- Ties the earthed mounting strap to the core of a 12 kV fuse cutout's insulator, at mid-length.
- Datum: the centre of the core, a 20 mm glass-epoxy rod that runs 155 mm past it both ways.
- The strap is a 6 mm steel plate, square to the rod and centred on the datum. Its end can be shaped to suit this part, and the joint is permanent.
- Silicone is moulded over everything as a hub 38 mm across and 34 mm long, which must cover this part.
- Worst load: 150 N on the hook stick, 217 mm in front of the rod, so 33 N m of bending. The rod must neither slip nor turn.
- Outdoors for its whole life, -40 to +40 °C, with salt and industrial dirt.
- 20,000 a year.

The strap has to be joined to a rod that welding heat would burn. So the steel parts are welded and galvanised first, and only then gripped on the rod cold.

- **Stock:** 30 mm sawn from standard steel tube, 26.9 mm outside and 20.5 mm inside. It slides over the 20 mm rod with 0.25 mm all round. S235 is soft enough to crimp.
- **Two crimped bands:** each end is squeezed over 9 mm to a bore of 19.9 mm, slightly under the rod's size.
- **Plain middle:** 12 mm keeps its full diameter. That is the 6 mm strap and 3 mm on each side for its weld, so the crimping tool never touches a bead.
- **Bending:** the bands' centres are 21 mm apart, so 33 N m puts 33/0.021 = 1.6 kN on each. Over 20 × 9 mm of rod that is 9 MPa.
- **Cover:** the hub leaves 2 mm of silicone beyond each end and 5.5 mm round the outside.

The model, in OpenSCAD:

```openscad
// Middle sleeve.

$fn = 96;

SLEEVE_D = 26.9;
SLEEVE_BORE = 20.5;
MID_SLEEVE_L = 30;
WELD = 3;
CRIMP_D = 26.4;
CRIMP_BORE = 19.9;
BAR_T = 6;

eps = 0.01;

// A tube about the middle of its strap, crimped all round where it stands clear of the welds.
module sleeve(length) {
    toe = BAR_T / 2 + WELD;
    difference() {
        union() {
            cylinder(d = CRIMP_D, h = length, center = true);
            cylinder(d = SLEEVE_D, h = 2 * toe, center = true);
        }
        cylinder(d = CRIMP_BORE, h = length + 2 * eps, center = true);
        cylinder(d = SLEEVE_BORE, h = 2 * toe, center = true);
    }
}

sleeve(MID_SLEEVE_L);
```
